A robot's cables rise through the middle of its greased swing joint. This piece keeps grease and cables apart. Heights are from the base's seat face.
- Stands in the base: bore of 80 through a roof 16 thick, open below.
- Passes through a gear sleeve with a bore of 92, from 36 to 158 up, which spins at 1,230 rpm.
- The joint's carrier, bolted to the seat face, stands round its lower end with a hollow of 118.
- A lip seal for an 80 shaft, in the turret, runs on it from 187 to 197 up, turning 180° each way at 125°/s.
- A cable bundle 65 across passes through, with a bought bell-mouth grommet for a 70 bore at each end.
- It stands still and carries no load from outside.
- 1,000 a year.

The grommets fix the bore at 70 and the seal fixes the outside at 80, which leaves a wall of 5. That is stiff enough to press in and to stay round under the seal. I turn it from S355 in one piece, so the seal's running face and the press fit share one axis.

The foot is 80.09 across and goes 16 into the 80 bore. The 0.09 of interference holds the tube without screws, which would need room inside the joint. A collar of 88 by 6 lands on the seat face and sets the height. It clears the carrier's 118 hollow by 15 all round, and the sleeve stops 30 above it, so the joint can be lowered over the tube.

Above the collar the tube stays at 80 up to 198. That is 1 past the seal, so the lip never runs on the chamfer that leads it on, from there to the end at 202. A chamfer of 0.5, as on the other outside edges, would narrow the end only to 79, where a seal for an 80 shaft needs about 75.5, and a sharp edge can fold or cut the lip. So this one is 2.25 deep and 4 long, which brings the end to 75.5 and leaves 2.75 of wall there. The spinning sleeve clears the tube by 6 all round.

The model, in CadQuery:

```python
"""Cable tube."""

import cadquery as cq

LEAD = 0.5
SLEEVE_PRESS = 0.09
SEAL_LEAD = (2.25, 4)  # leads the seal's lip onto the top end: depth and length
CABLE_TUBE, CABLE_BORE = [(80 + SLEEVE_PRESS, -16, 0), (88, 0, 6), (80, 6, 202)], 70

(sleeve_d, bottom, _), (flange_d, flange_start, flange_end), (d, _, end) = CABLE_TUBE
deep, long = SEAL_LEAD

# Half section (radius, z), from the bore outwards and up
profile = [
    (CABLE_BORE / 2, bottom),
    (sleeve_d / 2 - LEAD, bottom),
    (sleeve_d / 2, bottom + LEAD),
    (sleeve_d / 2, flange_start),
    (flange_d / 2 - LEAD, flange_start),
    (flange_d / 2, flange_start + LEAD),
    (flange_d / 2, flange_end - LEAD),
    (flange_d / 2 - LEAD, flange_end),
    (d / 2, flange_end),
    (d / 2, end - long),
    (d / 2 - deep, end),
    (CABLE_BORE / 2, end),
]

result = cq.Workplane("XZ").polyline(profile).close().revolve(360, (0, 0, 0), (0, 1, 0))
```
